Front and back of a lantern's pyramid roof are closed by this part, which also helps to hold the cap over the chimney neck; two per lantern make 800 a year. Taking the lantern's axis at eaves level as datum, the corner posts' outer faces are 69 mm out and end just below the eaves, the roof runs from 139 mm square to a 34 mm square neck 110 mm up, and the two side slopes bring 4 mm laps under this part's sloping edges; the cap is 71 mm across, its rim 132 mm up, with a 45 degree flank. A 2 mm pane, outer face 67.5 mm out and top edge 5.5 mm down, needs 1.5 mm of play and a stop above it, a door passes 70.5 mm out, and hot gas must escape sideways under the cap while each corner carries 20 N.

One sheet can do all four jobs: slope, skirt, pane stop and cap support. I use 0.5 mm DC01, laser-cut and folded on a brake with parallel bends, and solder it to its neighbours.

The slope leans 25.5 degrees from vertical, as the eaves and neck require. Its hip edges are cut back slightly to leave a line for solder over the side slopes' laps.

At the eaves a 10 mm skirt drops outside the posts and gives the solder a lap there. Its outer face is 69.5 mm out, 1 mm clear of the door. Between the posts the skirt is hemmed inward, and the hem ends in a ledge that reaches across the pane's full thickness, 1.5 mm above it.

At the neck the sheet turns outward to 45 degrees and narrows from 33 to 9 mm. The taper leaves the corners open for the gas. A 5 mm tab at the tip bends back parallel to the cap's flank, for soldering underneath. The strength of this point has to be proved on the first lantern.

CAD program (CadQuery, mm):

```python
"""Roof face."""

from math import atan, copysign, cos, degrees, hypot, radians, sin, tan
import cadquery as cq

T, BEND = 0.5, 0.5  # sheet and its inside bend radius
TURN = T + BEND  # outside bend radius
HEM_R = 0.25  # inside radius of the skirt's hem
FOLD = T + HEM_R  # outside radius of a hem
STOUT = 1  # sheet of the two ears, which rise from the side slopes, lap over the cap's rim and carry the handle
BODY, POST_LEG = 138, 15  # across the posts
RIM, RIM_L = 10, 135  # the skirt's height, and its length at the eaves; it ends just short of the open door's stile
OUTSIDE, OPENING = BODY / 2 + T, BODY - 2 * POST_LEG
RIM_HEM = OPENING - 2 * TURN
FOOT_H = 11
FLOOR = FOOT_H + T
PANE_H = 353
LEDGE, HEADROOM = 3, 1.5  # the hems of the roof's skirts turn in over the panes
EAVE, ROOF_H, NECK = 370, 110, 34
RUN = OUTSIDE - NECK / 2
LEAN, SLANT = degrees(atan(RUN / ROOF_H)), hypot(RUN, ROOF_H)
SLOPE = cq.Plane((OUTSIDE, 0, 0), (0, -1, 0), (-ROOF_H, 0, -RUN))  # outside of the face toward +x, from the eaves up
SKIRT_HEM = FLOOR + PANE_H + HEADROOM - BEND - (EAVE - RIM + FOLD)
FLARE, POINT, TIP = 45, 30, 9  # crown points: lean, length of the ears' (this part's is worked out below), width at the cap
TIP_TAB, TIP_END, TIP_SAG = 5, 7, 0.3  # tab under the cap and the cap's curve across it
EAR_ROOT = NECK / 2 - T / cos(radians(LEAN))
CAP_T = 0.8  # sheet of the cap


def setback(angle, radius=TURN):
    """From a sharp corner to the start of its bend."""
    return radius * tan(radians(angle / 2))


def flange(plane, width, at, angle, radius=BEND):
    """A centred bend across the sheet, at y = at, up for a positive angle. Gives the bend and the flange's plane: x along the edge, y away from it."""
    axis = radius + T if angle > 0 else -radius
    turn = (
        cq.Workplane(plane)
        .transformed(rotate=(90, 0, 0), offset=(0, at, 0))
        .moveTo(0, T / 2)
        .rect(width, T)
        .revolve(abs(angle), (0, axis), (copysign(1, angle), axis))
    )
    end = (0, at + axis * sin(radians(angle)), axis * (1 - cos(radians(angle))))
    return turn, cq.Workplane(plane).transformed(rotate=(angle, 0, 0), offset=end).plane


def panel(plane, width, length, end_width=None):
    """A flat of sheet that runs along y from the plane's origin."""
    end = (end_width or width) / 2
    return (
        cq.Workplane(plane)
        .polyline([(-width / 2, 0), (width / 2, 0), (end, length), (-end, length)])
        .close()
        .extrude(T)
    )


neck_back = setback(LEAN + FLARE, BEND)
point = POINT - (NECK / 2 - EAR_ROOT) * sin(radians(FLARE)) - STOUT - CAP_T - TIP_SAG
length = point - neck_back - TURN

# The ends of one hip on SLOPE
low, high = [
    (OUTSIDE - (y * RUN + T * hypot(RUN, SLANT)) / SLANT, y)
    for y in (setback(LEAN), SLANT - neck_back)
]
face = (
    cq.Workplane(SLOPE)
    .polyline([low, high, (-high[0], high[1]), (-low[0], low[1])])
    .close()
    .extrude(T)
)

# A mitred rim, hemmed between the posts
skirt_high = RIM - low[1]
skirt_bend, skirt = flange(SLOPE.rotated((0, 0, 180)), RIM_L, -low[1], LEAN)
hem_bend, skirt_hem = flange(skirt, RIM_HEM, skirt_high - FOLD, 180, HEM_R)
ledge_bend, ledge = flange(skirt_hem, RIM_HEM, SKIRT_HEM, -90)

# Crown point and its tab
crown_bend, crown = flange(SLOPE, 2 * high[0], high[1], -LEAN - FLARE)
tab_bend, tab = flange(crown, TIP, length, 90)

result = (
    face.union(skirt_bend)
    .union(panel(skirt, RIM_L, skirt_high - FOLD, RIM_L - 2 * skirt_high))
    .union(hem_bend)
    .union(panel(skirt_hem, RIM_HEM, SKIRT_HEM))
    .union(ledge_bend)
    .union(panel(ledge, RIM_HEM, LEDGE))
    .union(crown_bend)
    .union(panel(crown, 2 * high[0], length, TIP))
    .union(tab_bend)
    .union(panel(tab, TIP, TIP_TAB, TIP_END))
)
```
